- One at each end of a servo motor's rotor: metal is taken from it to balance the rotor, and it keeps the magnets from creeping endways.
- Datum: the core's end face, on the shaft's axis.
- Shaft seat: 24.04 mm. At the front end a collar stands 3 mm from the core.
- Core: five pegs 2.6 mm square and 0.2 mm high stand out of its face, at radius 17.5, every 72°.
- Magnets: from radius 20.4 to 24.4, ending at or just short of the face.
- The stator, 50.4 mm in bore, slides over the finished rotor.
- Speed 6000 rpm; warm and dry.
- 40,000 a year.

The ring lies against or just off the magnets' ends, so it must not be magnetic, or it would draw flux from pole to pole. Brass C260 is not, and it is heavy and mills cleanly. The ring is pierced and blanked from 3 mm strip, which just fills the room ahead of the core.

Its bore is reamed to 24 mm, a 0.04 mm press fit on the shaft. The outside is 46 mm. That covers the inner 2.6 mm of the magnets' height and stays well inside the stator's bore.

Five 4 mm holes clear the core's pegs, whose diagonal is 3.7 mm, so the ring lies flat. They leave 3.5 mm of solid rim for balancing. A cut 10 mm long and 1 mm deep takes off 0.26 g at about 22.5 mm, or 5.8 g mm.

CAD program (build123d, mm):

```python
"""Balance ring. Its holes clear the core's pegs. The rotor is balanced with the brake's hub and key on its shaft, by milling this rim; the cuts aren't drawn"""

import math
from build123d import *

def sin(degrees):
    return math.sin(math.radians(degrees))


def cos(degrees):
    return math.cos(math.radians(degrees))


def polar(radius, degrees):
    return radius * cos(degrees), radius * sin(degrees)


CORE_BORE = 24
CORE_LOCKS, LOCK_ROOM_D = [polar(17.5, 36 + 72 * k) for k in range(5)], 4
BALANCE_D, BALANCE_T = 46, 3
UP = (Align.CENTER, Align.CENTER, Align.MIN)


def ring(outside, bore, length, edge=0):
    with BuildPart() as part:
        Cylinder(outside / 2, length, align=UP)
        if edge:
            chamfer(part.edges().filter_by(GeomType.CIRCLE), edge)
        if bore:
            Hole(bore / 2)
    return part.part


with BuildPart() as plate:
    add(ring(BALANCE_D, CORE_BORE, BALANCE_T))
    with Locations(*CORE_LOCKS):
        Hole(LOCK_ROOM_D / 2)

result = plate.part
```
